We need the deck of a rolling dolly that carries a lifting arm, 120 a year. It joins the arm's flange to castors and outriggers. Its underside is 115 mm above an indoor floor.

Positions are from the arm's swivel axis, x to the right as seen from the front, y to the rear:
- Flange on top: M12 screws at (±80, ±80), 10 mm dowels at (90, 0) and (-90, 30).
- Outriggers below, M12 bolts from above: (0, -327), (0, -427), (±117, -249.5), (±203.5, -299.5).
- Cross beam below, M12 likewise: (±100, 148), (±203, 148).
- Castors below, M8 screws from below: x ±144 and ±210 at y -422 and -356; x ±157 and ±199 at y 38.5 and 107.5. Their plates reach 10 mm past the screws.
- A control box hangs on the rear edge, y = 195, by M6 screws at x -190, -125 and -60.

Six lines rise on the axis through a grommet for a 50 mm hole. The arm tilts the flange with up to 700 N m.

Every neighbour bolts to a flat face or to the rear edge, so a single plate does it: S235, laser-cut, with the holes drilled, reamed and tapped in a jig, then zinc-plated.

I make it 15 mm thick. If the whole 700 N m crosses the plate at the hose hole, where 420 mm of width is left, the section modulus is 420 × 15² / 6 = 15,750 mm³ and the stress about 44 MPa. A 10 mm plate would also be strong enough, but it would leave the flange's M12 screws only 10 mm of thread. In the rear edge, 15 mm leaves 4.5 mm of steel on each side of the M6 threads.

Flange and castor holes are tapped, so no nuts are needed; outrigger and beam holes are plain. The outline is 480 × 650 mm with 15 mm corners, which covers the castor plates by at least 20 mm at each side. Four M10 and two M6 threads are spare fixing points.

The part in OpenSCAD (millimetres):

```openscad
// Deck. A flat piece on z = 0.

$fn = 96;

PITCH = 1;  // M6
CLEAR = 13.5;  // M12
LEAD = 0.5;  // lead-in chamfer
DOWEL_FIT = 0.03;
DECK_W = 480;
DECK_FRONT = -455;
DECK_BACK = 195;
DECK_T = 15;
DECK_R = 15;
HOSE_HOLE = 50;
LEG_BOLTS = [30, 130];
LEG_CENTRE = -182;
LEGS = [[-90, 115], [-30, 105], [-150, 105]];  // heading, and how far out the tube begins
BEAM_Y = 148;
BEAM_BOLTS = [100, 203];
FRONT_CASTOR = [177, -389];
FRONT_BOLTS = [33, 33];
REAR_CASTOR = [178, 73];
REAR_BOLTS = [21, 34.5];
// spare fixing points in the deck, closed by their screws
SPARE_BOLTS = [95, [-357, -423]];
SIDE_BOLT = [217, -255];
FLANGE_BOLTS = 80;
FLANGE_DOWELS = [[90, 0], [-90, 30]];  // out of line, so that the flange fits one way only
CASE_AT = [-235, DECK_BACK, 25];
CASE_BOLTS = [45, 110, 175];
SIDES = [1, -1];
eps = 0.01;

function polar(r, angle) = [r * cos(angle), r * sin(angle)];

function leg_point(leg, s) = [0, LEG_CENTRE] + polar(leg[1] + s, leg[0]);

module deck_outline() {
    difference() {
        offset(r = DECK_R)
            translate([-DECK_W / 2 + DECK_R, DECK_FRONT + DECK_R])
                square([DECK_W - 2 * DECK_R, DECK_BACK - DECK_FRONT - 2 * DECK_R]);
        circle(d = HOSE_HOLE);
    }
}

// A hole right through the deck
module drilled(at, d) {
    translate([at[0], at[1], -eps])
        cylinder(d = d, h = DECK_T + 2 * eps);
}

// A dowel hole through the deck, with a lead-in at the top
module reamed(at, d) {
    drilled(at, d);
    translate([at[0], at[1], DECK_T - LEAD])
        cylinder(r1 = d / 2, r2 = d / 2 + LEAD + eps, h = LEAD + eps);
}

// A blind tapped hole along +z, with its pilot and drill point
module tapped(m, depth, pitch) {
    core = m - pitch;
    core_depth = depth + round(2.5 * pitch + 0.4);
    rotate_extrude()
        polygon([
            [0, -eps],
            [m / 2, -eps],
            [m / 2, depth],
            [core / 2, depth],
            [core / 2, core_depth],
            [0, core_depth + core / 2 / tan(59)]
        ]);
}

module castor_holes(centre, spread) {
    for (side = SIDES, i = SIDES, j = SIDES)
        drilled([side * centre[0] + i * spread[0], centre[1] + j * spread[1]], 8);
}

module deck_holes() {
    // legs and beam
    for (leg = LEGS, s = LEG_BOLTS)
        drilled(leg_point(leg, s), CLEAR);
    for (side = SIDES, x = BEAM_BOLTS)
        drilled([side * x, BEAM_Y], CLEAR);

    // castors
    castor_holes(FRONT_CASTOR, FRONT_BOLTS);
    castor_holes(REAR_CASTOR, REAR_BOLTS);

    // spare fixing points
    for (side = SIDES, y = SPARE_BOLTS[1])
        drilled([side * SPARE_BOLTS[0], y], 10);
    for (side = SIDES)
        drilled([side * SIDE_BOLT[0], SIDE_BOLT[1]], 6);

    // flange
    for (p = FLANGE_DOWELS)
        reamed(p, 10 - DOWEL_FIT);
    for (i = SIDES, j = SIDES)
        drilled([i * FLANGE_BOLTS, j * FLANGE_BOLTS], 12);

    // case, in the back edge
    for (x = CASE_BOLTS)
        translate([CASE_AT[0] + x, DECK_BACK, DECK_T / 2])
            rotate([90, 0, 0])
                tapped(6, 13, PITCH);
}

difference() {
    linear_extrude(DECK_T)
        deck_outline();
    deck_holes();
}
```
